Hollow shaft that joins motor, reducer and brake clutch in a robot arm's joint.

Places count from the reducer's input face, toward the rear:

- Reducer input: 42 mm outside, 29 bore, six M3 threads on a 35.5 mm circle. Screw heads 5.5 mm, driven from the rear.
- Motor rotor: bore 51, from 6 to 23, bonded.
- Bearing: bore 50, from 28 to 35, pushed on from the rear.
- Clutch stack: bore 50.3, from 36.3 to 42.5, between two 1 mm snap rings with 49 mm groove diameter. Its washers have two opposite tabs, 3.7 wide, reaching in to 21.5 mm radius.
- Encoder ring: bore 50, from 43.5 to 45.5, bonded.
- A 12 mm cable tube passes through.
- 3.9 N m, 2,500 rpm, 140 N on the snap rings. Dry and enclosed.
- 150 a year.

Torque is small; the fits and the order of assembly shape this shaft. Rotor and bearing go on from opposite ends, so a 53 mm collar stands between them and locates both.

Only the bearing's seat is tight, at 50.01 mm. The rotor's seat is 50.95 and the tail behind the bearing 49.95, which leaves 0.05 mm for glue and lets the clutch parts slide on.

At the front a 4 mm deep recess of 42.02 mm centres the shaft on the reducer. Behind it a 4 mm floor takes six M3 screws. The main bore is 43 mm, so their heads clear its wall by 1 mm and a key reaches them from the rear.

That leaves a wall of 3.5 mm, and 3 under the two snap ring grooves. Two notches, 4 mm wide, run in from the rear end for the washers' tabs.

Turning from C45 tube saves drilling out the core. Blackening adds almost no thickness, so the fits survive.

CAD program (CadQuery, mm):

```python
"""Large rotor shaft. Only the bearing's seat is tight; the glue gaps of rotor and encoder ring come off the shaft.
z points to the rear, and the reducer's input face lies at z = -8."""

import cadquery as cq

CLEAR = {2.5: 2.9, 3: 3.4, 4: 4.5, 5: 5.5, 6: 6.6, 8: 9, 10: 11}
AXLE_FIT = 0.01
BOND = 0.05  # glue gap on a diameter
SEAT = -41.5
GEAR_OUT, GEAR_LENGTH, GEAR_BORE, GEAR_IN_D, GEAR_IN_PCD = 21, 55.5, 29, 42, 35.5
MOTOR_STACK, MOTOR_Z, MOTOR_BORE = 13, 0, 51
SHAFT, SHAFT_BORE, SHAFT_N = 50, 43, 6
BEARING_Z = 20
ROTOR_OVERHANG, ROTOR_COLLAR = 2, 1.5  # the collar stands between the rotor and the bearing, which go on from opposite ends
STAR_Z = 31.5
STAR_T = 2
WASHER_T = 1
WASHER_TAB = 4
WAVE_SPRING_FITTED = 1.2
SNAP_RING_T, SNAP_RING_DEEP, SNAP_RING_PLAY = 1, 0.5, 0.1
CLUTCH_Z = STAR_Z - 2 * WASHER_T - WAVE_SPRING_FITTED
SNAP_RING_ZS = (CLUTCH_Z - SNAP_RING_T, STAR_Z + STAR_T + WASHER_T)
CODE_T = 2
CODE_Z = SNAP_RING_ZS[1] + SNAP_RING_T
SHAFT_FLOOR, SHAFT_PILOT = 4, 4

output_z = SEAT - GEAR_OUT
input_z = output_z - 1 + GEAR_LENGTH
shaft_d, shaft_tail, rotor_seat = SHAFT + AXLE_FIT, SHAFT - BOND, MOTOR_BORE - BOND
pilot_r = GEAR_IN_D / 2 + 0.01
snap_grooves = [(SNAP_RING_ZS[0], CLUTCH_Z + SNAP_RING_PLAY), (SNAP_RING_ZS[1] - SNAP_RING_PLAY, CODE_Z)]

start, shoulder, end, collar = input_z - SHAFT_PILOT, MOTOR_Z + MOTOR_STACK + ROTOR_OVERHANG, CODE_Z + CODE_T, SHAFT / 2 + ROTOR_COLLAR
shaft = (
    cq.Workplane("XZ")
    .polyline([
        (pilot_r, start), (rotor_seat / 2, start), (rotor_seat / 2, shoulder), (collar, shoulder), (collar, BEARING_Z),
        (shaft_d / 2, BEARING_Z), (shaft_d / 2, SNAP_RING_ZS[0] - 1), (shaft_tail / 2, SNAP_RING_ZS[0]), (shaft_tail / 2, end),
        (SHAFT_BORE / 2, end), (SHAFT_BORE / 2, input_z + SHAFT_FLOOR), (GEAR_BORE / 2, input_z + SHAFT_FLOOR),
        (GEAR_BORE / 2, input_z), (pilot_r, input_z)])
    .close()
    .revolve(360, (0, 0, 0), (0, 1, 0))
)
shaft = shaft.faces("<Z").edges().chamfer(0.3)
shaft = shaft.faces(">Z").edges(cq.selectors.RadiusNthSelector(-1)).chamfer(0.3)

shaft = shaft.cut(
    cq.Workplane("XY", origin=(0, 0, input_z))
    .polarArray(GEAR_IN_PCD / 2, 0, 360, SHAFT_N)
    .circle(CLEAR[3] / 2)
    .extrude(SHAFT_FLOOR)
)
for low, high in snap_grooves:
    shaft = shaft.cut(
        cq.Workplane("XY", origin=(0, 0, low))
        .circle(SHAFT)
        .circle(SHAFT / 2 - SNAP_RING_DEEP)
        .extrude(high - low)
    )
# notches for the washers' tabs
shaft = shaft.cut(
    cq.Workplane("XY", origin=(0, 0, SNAP_RING_ZS[0]))
    .rect(shaft_d + 2, WASHER_TAB)
    .extrude(end - SNAP_RING_ZS[0])
)

result = shaft
```
